- Fits a pneumatic gripper to a robot's tool face, and anchors its air line.
- Robot side, datum: ISO 9409-1-31.5-4-M5, with a 20 mm recess 6 deep, four M5 threads on a 31.5 circle at 45°, and at 0° a 5 mm hole, 7 deep, for a pin that is pressed into this part and stands 6 mm out of it.
- Gripper side: body 70 × 36, its long side along 0°, with a round spigot of 41.96 mm, 2 high. Four M4 × 25 screws on 56 × 25 come through it from the jaws' end and stand 6 mm out of its foot.
- The air line's 12 mm sleeve is held by a loop clip with one M4 screw, at 90° and close to the robot's face. From there two 4 mm tubes wind once round this part to the gripper.
- Payload: 5 kg in all, centred 100 mm from the robot's face.
- Light matters, since it counts as payload. Wiped daily; 400 a year.

Both bolt patterns are screwed from the gripper's side, so the M5 heads must go in before the gripper covers them. That calls for a cup. It is bolted down through its floor, and the gripper then closes its mouth.

The cup is turned from 6061, drilled and anodised. Its bore is 42 mm, which clears the M5 heads (they reach 20 mm from the axis) and centres the gripper's spigot. The outside is 50 mm. Bending is 49 N × 0.1 m = 4.9 N·m, under 1 MPa in the 4 mm wall.

The floor is 8 mm thick, with a 4 mm spigot for the robot's recess. At the mouth a 72 mm flange takes the gripper's screws, which lie 30.7 mm from the axis, outside the cup. It is 6 mm thick, the full length of thread they offer.

The 40 mm length leaves room under the flange for the tubes' turn. A flat on the side, with an M4 thread into the solid floor, seats the clip.

CAD program (CadQuery, mm):

```python
"""Gripper adapter. Its foot mates with ISO 9409-1-31.5-4-M5."""

import math
import cadquery as cq

LEAD_IN = 0.5
FIT = 0.04  # play of the spigot in the robot's recess, taken off the spigot
PRESS = 0.02  # the pin's hole is so much under the pin, which is pressed in
PITCH = {3: 0.5, 4: 0.7, 5: 0.8, 6: 1.0, 8: 1.25, 10: 1.5}
CLEAR = {3: 3.4, 4: 4.5, 5: 5.5, 6: 6.6, 8: 9, 10: 11}
SLEEVE_CLIP_SCREW = 4
FLANGE_RECESS = 20
FLANGE_PCD = 31.5
FLANGE_PIN = 5
ADAPTER_D, ADAPTER_BORE, ADAPTER_LONG, ADAPTER_FLOOR = 50, 42, 40, 8
ADAPTER_FLANGE_D, ADAPTER_FLANGE = 72, 6
ADAPTER_FLAT, ADAPTER_FLAT_LONG = 24, 22  # for the clip that clamps the air line's sleeve
GRIPPER_SCREWS = (56, 25)


def tapped(size, deep):
    """A blind thread along -Y, drilled three pitches deeper, that ends in the point of a 140 degree drill."""
    drill = (size - PITCH[size]) / 2
    end = deep + 3 * PITCH[size]
    tip = drill * math.tan(math.radians(20))
    return (
        cq.Workplane("XY")
        .polyline([(0, 0), (size / 2, 0), (size / 2, -deep), (drill, -deep), (drill, -end), (0, -end - tip)])
        .close()
        .revolve(360, (0, 0), (0, 1))
    )


spigot, neck = FLANGE_RECESS / 2 - FIT / 2, ADAPTER_LONG - ADAPTER_FLANGE
body, flange, bore = ADAPTER_D / 2, ADAPTER_FLANGE_D / 2, ADAPTER_BORE / 2

adapter = (
    cq.Workplane("XZ")
    .polyline([
        (6, -4),
        (spigot - LEAD_IN, -4), (spigot, -4 + LEAD_IN),
        (spigot, 0),
        (body - 1, 0), (body, 1),
        (body, neck),
        (flange - LEAD_IN, neck), (flange, neck + LEAD_IN),
        (flange, ADAPTER_LONG - LEAD_IN), (flange - LEAD_IN, ADAPTER_LONG),
        (bore + LEAD_IN, ADAPTER_LONG), (bore, ADAPTER_LONG - LEAD_IN),
        (bore, ADAPTER_FLOOR),
        (6, ADAPTER_FLOOR),
    ])
    .close()
    .revolve(360, (0, 0), (0, 1))
)

floor = cq.Workplane("XY", origin=(0, 0, ADAPTER_FLOOR))
top = cq.Workplane("XY", origin=(0, 0, ADAPTER_LONG))
adapter = (
    adapter
    .copyWorkplane(floor)
    .polarArray(FLANGE_PCD / 2, 45, 360, 4)
    .hole(CLEAR[5], ADAPTER_FLOOR)
    .copyWorkplane(floor)
    .pushPoints([(FLANGE_PCD / 2, 0)])
    .hole(FLANGE_PIN - PRESS, ADAPTER_FLOOR)
    .copyWorkplane(top)
    .rarray(*GRIPPER_SCREWS, 2, 2)
    .hole(4, ADAPTER_FLANGE)
)

flat = (
    cq.Workplane("XY")
    .box(28, 2, ADAPTER_FLOOR / 2 + ADAPTER_FLAT_LONG, centered=(True, False, False))
    .translate((0, ADAPTER_FLAT, 0))
)
adapter = adapter.cut(flat)
adapter = adapter.cut(tapped(SLEEVE_CLIP_SCREW, 7.5).translate((0, ADAPTER_FLAT, ADAPTER_FLOOR / 2)))

result = adapter
```
